When a contactor pole opens at 400 V, an arc burns between its tips. This part stands around one break, pulls the arc off the tips, and splits and cools it. There are two breaks in each of three poles, so 120,000 parts a year.

Heights are from the chamber's deck, distances outward from the pole's centre.
- Tips: 7 mm across, centred 11 mm out. The fixed one's face is at 1.5 mm height; the moving one's is at 5.5 mm when open.
- Moving bridge: 10 mm wide, ending 15 mm out, underside at 7 mm when open. The plastic post that carries it ends 3.9 mm out.
- A live strip 12 mm wide lies flush in the deck.
- Chamber: 17 mm between side walls; end wall 18 mm out.
- The chamber's lid offers a slot to hang from, centred 17.5 mm out, with its mouth at 14.5 mm height. The slot is 6 × 1 mm at the mouth, 5.5 mm deep, and narrows by 0.1 mm.

With the bridge centred, stay 2 mm or more from live metal. It sees up to 115 A, and 100,000 operations.

An arc is drawn towards magnetic metal, so the shield is mild steel. I blank it from 1 mm sheet, which suits the slot, bend it to a U and copper plate it.

The U opens towards the post and surrounds the tips on three sides. It is 16.4 mm wide outside, 0.3 mm clear of each side wall. That leaves 14.4 mm inside, so the 10 mm bridge passes with 2.2 mm on either side. The back's inner face is 17 mm out, 2 mm beyond the bridge's end. The legs run in to 7 mm, 0.5 mm past the tip's inner edge and about 3 mm short of the post.

The lower edge stands 2 mm above the live strip. From there the U is 12.5 mm high and meets the lid's slot at 14.5 mm, so it spans most of the open gap and the space above it, where the arc is driven.

A tang 6 mm wide and 5 mm long rises from the back. The narrowing slot wedges it, so the shield needs no screw or rivet among live parts.

The part in build123d (millimetres):

```python
"""Arc shield. A steel U round each break: it draws the arc off the tips, splits it in two and cools it. Its tang is pressed into the slot in the chamber's lid.

z = 0 is the U's upper edge, at the slot's mouth, 14.5 above the chamber's deck; y runs outward from the pole's centre."""

from build123d import *

PLAY = 0.3
PITCH, BARRIER = 20, 3
CHAMBER_Y = 20
ARC_WALL = 2
SHIELD_T = 1
SHIELD_FROM = 7
SHIELD_H = 12.5
TANG_W = 6
TANG_H = 5


def mirrored(right):
    """A whole outline from the corners of its right half."""
    return right + [(-x, *rest) for x, *rest in reversed(right) if x]


def profile(corners, plane=Plane.XY):
    """A sketch through corners (x, y, radius)."""
    with BuildSketch(plane) as sketch:
        Polygon(*[c[:2] for c in corners], align=None)
        for x, y, r in corners:
            if r:
                fillet(sketch.vertices().sort_by_distance((x, y, 0))[0], r)
    return sketch.sketch


def folded(middle, t, r, width, plane):
    """Sheet bent along its middle line, with inside radius r."""
    with BuildSketch(plane) as section:
        with BuildLine():
            FilletPolyline(*middle, radius=r + t / 2)
        trace(line_width=t)
    extrude(section.sketch, width / 2, both=True)


SHIELD_X, SHIELD_Y = (PITCH - BARRIER - SHIELD_T) / 2 - PLAY, CHAMBER_Y - ARC_WALL - SHIELD_T / 2
SHIELD_LINE = [(-SHIELD_X, SHIELD_FROM), (-SHIELD_X, SHIELD_Y), (SHIELD_X, SHIELD_Y), (SHIELD_X, SHIELD_FROM)]


def shield_outline(half):
    return mirrored([(half, -SHIELD_H, 0), (half, 0, 0), (TANG_W / 2, 0, 0), (TANG_W / 2, TANG_H, 0.8)])


with BuildPart() as shield:
    folded(SHIELD_LINE, SHIELD_T, SHIELD_T, 2 * SHIELD_H, Plane.XY)
    extrude(profile(shield_outline(PITCH / 2), Plane.XZ), CHAMBER_Y, both=True, mode=Mode.INTERSECT)

result = shield.part
```
